The sloping face of a control panel, set into the cap of a clinic appliance. Datum: centre of its seat, x right, y up the slope, z outward, in mm.

- Seat: a recess 194 × 98, tilted by 28°. Its opening spans x ±84.2 and y −41.2 to 40.7. The walls run vertical, not square to the panel, and the side walls end in an edge 11 below the seat.
- Circuit board below: 160 × 76, its face at z = −7.5, with holes for 2.9 tapping screws at (±72, 30) and (±54, −15).
- Through the face: six round-ended keys of 14 × 8 at (±68, −27), (±41, −27) and (±68, −6); a display glass of 83.2 × 37.2 at (0, 12); an infrared receiver's view at (−15, −27).
- Films of 180 × 88 are stuck over the face.
- Keys are pressed with about 4 N.
- No fasteners in view; 3,000 a year.

With no fasteners in view, the panel snaps into its opening. It is a flame-retardant ABS plate, 192 × 96 × 2.5 mm, with 1 mm of play all round in the recess.

Four hooks, 10 mm wide, reach down the opening's side walls. Their barbs stand out by 1.1 mm and catch under the edge 11 mm below the seat. Barbs usually ask for slides in the mould. Here narrow slots through the plate let the mould's other half form them straight, and the films cover those slots. Two shallow ribs, 120 mm long, locate the plate up and down the slope.

Four bosses, 7.5 mm tall with 2.3 mm pilot holes, set the board's distance and take the tapping screws, so the force on the keys goes through them into the plate. The key openings are 0.4 mm larger than the keys on every side, and so is the window for the display. The receiver looks through a 5 mm hole.

The part in build123d (millimetres):

```python
"""Console."""

import math
from build123d import *

PANEL_TILT = 28
CONSOLE_SIZE = (192, 96)
CONSOLE_T = 2.5
SCREEN_SIZE = (84, 38)
SCREEN_Y = 12
KEY_SIZE, KEYS = (14, 8), [(side * x, y) for side in (-1, 1) for x, y in ((68, -27), (41, -27), (68, -6))]
EYE_AT, EYE_D = (-15, -27), 5  # window of the remote control's receiver
OPENING_SIZE, HOOK_Y, HOOK_W, HOOK_L = (168, 72), 24, 10, 11
KEYBOARD_GAP = 7.5
KEYBOARD_HOLES = [(side * x, y) for side in (-1, 1) for x, y in ((72, 30), (54, -15))]
ON_FLOOR = (Align.CENTER, Align.CENTER, Align.MIN)
HANGING = (Align.CENTER, Align.CENTER, Align.MAX)


def outline(points, plane=Plane.XY):
    """A closed sketch through (x, y) or (x, y, corner radius)."""
    with BuildSketch(plane) as sketch:
        Polygon(*[p[:2] for p in points], align=None)
        for x, y, radius in (p for p in points if len(p) > 2):
            fillet(sketch.vertices().sort_by_distance((x, y, 0))[0], radius)
    return sketch.sketch


def hook_windows():
    """The openings through which the mould forms the console's barbs."""
    x = OPENING_SIZE[0] / 2
    with BuildPart() as windows:
        for side in (-1, 1):
            for y in (-HOOK_Y, HOOK_Y):
                section = [(x, -HOOK_L), (x + 1.6, -HOOK_L), (x + 2.2, CONSOLE_T), (x - 0.2, CONSOLE_T)]
                extrude(outline([(side * sx, z) for sx, z in section], Plane.XZ.offset(-y)), HOOK_W / 2 + 0.5, both=True)
    return windows.part


x, reach = OPENING_SIZE[0] / 2, OPENING_SIZE[1] / 2 / math.cos(math.radians(PANEL_TILT))
hook = [(x - 2, 0), (x - 1.4, -HOOK_L - 3.5), (x - 0.4, -HOOK_L - 3.5), (x + 1.1, -HOOK_L - 0.6), (x + 1.1, -HOOK_L), (x, -HOOK_L), (x, 0)]
with BuildPart() as console:
    with BuildSketch():
        RectangleRounded(*CONSOLE_SIZE, 5)
        with Locations((0, SCREEN_Y)):
            RectangleRounded(*SCREEN_SIZE, 2, mode=Mode.SUBTRACT)
        with Locations(*KEYS):
            SlotOverall(KEY_SIZE[0] + 0.8, KEY_SIZE[1] + 0.8, mode=Mode.SUBTRACT)
        with Locations(EYE_AT):
            Circle(EYE_D / 2, mode=Mode.SUBTRACT)
    extrude(amount=CONSOLE_T)
    for side in (-1, 1):  # hooks
        for y in (-HOOK_Y, HOOK_Y):
            with BuildPart():
                extrude(outline([(side * hx, z) for hx, z in hook], Plane.XZ.offset(-y)), HOOK_W / 2, both=True)
                tip = HOOK_W / 2 - 0.25
                extrude(outline([(y - HOOK_W / 2, 0), (y - tip, -HOOK_L - 4), (y + tip, -HOOK_L - 4), (y + HOOK_W / 2, 0)], Plane.YZ), 100, both=True, mode=Mode.INTERSECT)
    add(hook_windows(), mode=Mode.SUBTRACT)
    with Locations((0, reach - 1.55), (0, 0.75 - reach)):  # ribs
        Box(120, 1.4, 1.5, align=HANGING)
    with Locations(*[(bx, by, -KEYBOARD_GAP) for bx, by in KEYBOARD_HOLES]):  # bosses
        Cone(2.9, 3.05, KEYBOARD_GAP, align=ON_FLOOR)
        Cylinder(1.15, KEYBOARD_GAP + 0.9, align=ON_FLOOR, mode=Mode.SUBTRACT)

result = console.part
```
